On a cart's rocking beam, short gas springs must just touch the frame when the floor is level. The welded parts vary, so each spring gets a packing piece beneath it.
- Below: a flat steel seat, 100 x 100 mm.
- Above: the spring's flat base, 75 mm in diameter.
- Two M8 bolts come up through the seat into the base, 20 mm to each side of the centre.
- The nominal gap is 3 mm.
- Load: 24 kN straight down, many times a day.
- It must neither creep nor rust away; dust and damp get to it.
- 160 a year, to be changed by a fitter.

It has to keep its thickness, so it is steel and not rubber or plastic. On the spring's base, less the two holes, 24 kN makes 5.6 N/mm², which means nothing to S235.

The shim is a 75 mm square, 3 mm thick, with corners rounded to 8 mm. The square covers the whole round base, so the spring never bears on an edge, and its corners stand out far enough to be gripped when it is changed. It stays inside the 100 mm seat.

Two 9 mm holes, 40 mm apart, pass the M8 bolts and keep the shim from wandering. They are closed holes, as a slotted shim could work loose under repeated load.

Laser cutting needs no tool, and another thickness can be cut from the same drawing if a frame calls for it. Zinc plating keeps rust off without adding a thick, soft layer as paint would.

The model, in build123d:

```python
"""Spring shim."""

from build123d import *

SIDES = (-1, 1)
CLEAR = {3: 3.2, 4: 4.5, 5: 5.5, 6: 7, 8: 9, 10: 11, 12: 13.5, 16: 17.5, 20: 22}
SHIM_T = 3
GAS_D = 75
GAS_BOLTS = [(s * 20, 0) for s in SIDES]
length = GAS_D
width = GAS_D
thickness = SHIM_T
holes = [(*at, CLEAR[8]) for at in GAS_BOLTS]
corner = 8

with BuildPart() as piece:
    with BuildSketch() as blank:
        Rectangle(length, width)
        if corner:
            fillet(blank.vertices(), corner)
        for x, y, d in holes:
            with Locations((x, y)):
                Circle(d / 2, mode=Mode.SUBTRACT)
    extrude(amount=thickness)

result = piece.part
```
